- Joins a servo motor to a gearbox and surrounds the shaft clamp. z = 0 is the gearbox joint.
- Gearbox: 59.96 mm nose, 11 mm long; face 100 mm round with flats 90 mm across; four M5 threads on an 82 mm circle from 33°; a 4 mm dowel on it at 60°, 4 mm proud.
- Motor: 80 mm square flange, 70 mm spigot 3 mm high, shaft 40 mm long, four M5 screws on a 90 mm circle from 45°.
- Input hub: ends at z = 42.5; the floor of its shaft bore is at z = 7.5.
- Clamp collar on the hub: 44 mm across, turning; its screws' heads sweep 48 mm. Its two screws lie at z = 30.5, one at x = −15 turned from −y, one at x = +15 turned from +y, with a 5 mm key.
- Peak torque 3.6 N m; factory dust and splashes; mass should stay low.
- The user supplies two plugs for the holes that lead to the clamp screws.
- 600 a year.

A square motor on a round nose suggests square bar: 90 mm covers the motor's flange and leaves metal round its threads. The loads are small, so 6061-T6 keeps the mass down. The bar is sawn, turned, drilled and anodised.

Length follows from the shaft. At 50 mm, the tip of a 40 mm shaft stops 2.5 mm above the hub's floor, and the motor recess, 5 mm deep, clears the hub's end by 2.5 mm.

One 60 mm bore fits the nose and gives the collar 8 mm of room, and its screws' heads 6 mm. Two 15 mm side holes line up with the clamp screws. Both must be plugged before the motor runs: open, they let in dust and splashes, and a finger can reach the turning clamp.

The gearbox screws go in from the motor side. Their 9 mm counterbores lie about 1 mm outside the recess and wholly under the 80 mm flange, so the motor covers them. The foot follows the gearbox's outline, then flares to corners turned to 120 mm. The dowel's hole is 4.1 mm, since the nose does the centring.

The model, in build123d:

```python
"""Motor adapter. z = 0 is the foot, which bears on the gearbox's face."""

import math
from build123d import *

BREAK = 0.3  # broken edges
LEAD = 0.5  # lead-in of seats and spigots
PITCH = {4: 0.7, 5: 0.8, 6: 1.0}  # metric coarse threads
CLEARANCE = {4: 4.5, 5: 5.5, 6: 6.6}
DRILL_POINT = 140
HOUSING_AT = 6
PILOT_L = 21
MOUNT_T = 14
BARREL_L = 78
HOUSING_L = PILOT_L + MOUNT_T + BARREL_L
COVER_AT = HOUSING_AT + HOUSING_L
COVER_T = 8
NECK_D, NECK_L = 100, 18.5
SQUARE = 90
COVER_L = COVER_T + NECK_L
NOSE_D = 60
DOWEL_SEAT = 6
DOWEL_LOOSE = 4.1
ADAPTER_AT = COVER_AT + COVER_L
ADAPTER_L, FOOT_L = 50, 4
CORNER_D, FLARE_ANGLE, FLARE_R = 120, 20, 3
FLARE_END = FOOT_L + (CORNER_D - NECK_D) / 2 * math.tan(math.radians(FLARE_ANGLE))
ACCESS_D, CLAMP_AT, CLAMP_OFFSET = 15, 176, 15
MOTOR_SPIGOT_D = 70
MOTOR_SPIGOT_L = 5
MOTOR_PLAY = 0.03  # makes the spigot's recess G7
MOTOR_RECESS_D = MOTOR_SPIGOT_D + MOTOR_PLAY
MOTOR_CIRCLE, MOTOR_SCREWS, MOTOR_SCREW, MOTOR_THREAD_L = 90, 4, 5, 12
ADAPTER_CIRCLE = 82
ADAPTER_SCREWS = 4
ADAPTER_SCREW = 5
ADAPTER_SCREW_ANGLE = 33  # the counterbores lie outside the recess, under the motor's 80 square flange, and miss the access holes
ADAPTER_COUNTERBORE_D, ADAPTER_COUNTERBORE_L = 9, 10
ADAPTER_DOWEL_ANGLE = 60


def drilled(screw, thread_l):
    """Depth of the tap drill under a blind thread."""
    return thread_l + 3 * PITCH[screw]


def point_length(drill, angle=DRILL_POINT):
    return drill / 2 / math.tan(math.radians(angle / 2))


def polar(radius, angle):
    return radius * math.cos(math.radians(angle)), radius * math.sin(math.radians(angle))


def circle_of(diameter, count, between=False, start=0):
    """Evenly spaced points, the first at the angle start from +x or half a step on."""
    return [polar(diameter / 2, start + (k + between / 2) * 360 / count) for k in range(count)]


ADAPTER_POINTS = circle_of(ADAPTER_CIRCLE, ADAPTER_SCREWS, start=ADAPTER_SCREW_ANGLE)
MOTOR_POINTS = circle_of(MOTOR_CIRCLE, MOTOR_SCREWS, between=True)
ADAPTER_DOWEL_POINT = polar(ADAPTER_CIRCLE / 2, ADAPTER_DOWEL_ANGLE)


def chamfered(corners):
    """Corners (diameter, z) or (diameter, z, chamfer) of an outline, as points (radius, z)."""
    plain, points = [Vector(c[0] / 2, c[1]) for c in corners], []
    for k, corner in enumerate(corners):
        if len(corner) > 2:
            points += [plain[k] + (plain[n % len(plain)] - plain[k]).normalized() * corner[2] for n in (k - 1, k + 1)]
        else:
            points.append(plain[k])
    return [(p.X, p.Y) for p in points]


def half_section(*corners):
    """The sketch of a turned shape."""
    with BuildSketch(Plane.XZ) as section:
        with BuildLine():
            Polyline(*chamfered(corners), close=True)
        make_face()
    return section.sketch


def places(points, z, up=True):
    """Mouths of holes in a face at z that looks toward the motor, or toward the gearbox."""
    return Locations(*[Location((x, y, z), (0 if up else 180, 0, 0)) for x, y in points])


def blind_hole(diameter, depth, lead=BREAK, point=0):
    """A blind hole with a chamfered mouth, to subtract; without a drill's point its floor is a stop."""
    with BuildPart() as hole:
        revolve(half_section((0, 0), (diameter + 2 * lead, 0), (diameter, -lead), (diameter, -depth), (0, -depth - point)), Axis.Z)
    return hole.part


def tapped_hole(screw, thread_l):
    """A blind thread at its major diameter over its tap drill, to subtract."""
    core, depth = screw - PITCH[screw], drilled(screw, thread_l)
    with BuildPart() as hole:
        revolve(half_section((0, 0), (screw + 2 * BREAK, 0), (screw, -BREAK), (screw, -thread_l), (core, -thread_l), (core, -depth), (0, -depth - point_length(core))), Axis.Z)
    return hole.part


recess = ADAPTER_L - MOTOR_SPIGOT_L
with BuildPart() as adapter:
    revolve(half_section(
        (NOSE_D, 0, LEAD), (NECK_D, 0), (NECK_D, FOOT_L), (CORNER_D, FLARE_END), (CORNER_D, ADAPTER_L),
        (MOTOR_RECESS_D, ADAPTER_L, LEAD), (MOTOR_RECESS_D, recess), (NOSE_D, recess)), Axis.Z)
    fillet(adapter.edges().filter_by(GeomType.CIRCLE).group_by(SortBy.RADIUS)[-1].sort_by(Axis.Z)[0], FLARE_R)
    with BuildSketch():
        Rectangle(SQUARE, SQUARE)
    extrude(amount=ADAPTER_L, mode=Mode.INTERSECT)
    for side in (1, -1):
        with BuildSketch(Plane.XZ):
            with Locations((-side * CLAMP_OFFSET, CLAMP_AT - ADAPTER_AT)):
                Circle(ACCESS_D / 2)
        extrude(amount=side * SQUARE, mode=Mode.SUBTRACT)
    with places(ADAPTER_POINTS, ADAPTER_L):
        CounterBoreHole(CLEARANCE[ADAPTER_SCREW] / 2, ADAPTER_COUNTERBORE_D / 2, ADAPTER_COUNTERBORE_L)
    with places(MOTOR_POINTS, ADAPTER_L):
        add(tapped_hole(MOTOR_SCREW, MOTOR_THREAD_L), mode=Mode.SUBTRACT)
    with places([ADAPTER_DOWEL_POINT], 0, up=False):
        add(blind_hole(DOWEL_LOOSE, DOWEL_SEAT, point=point_length(DOWEL_LOOSE)), mode=Mode.SUBTRACT)

result = adapter.part
```
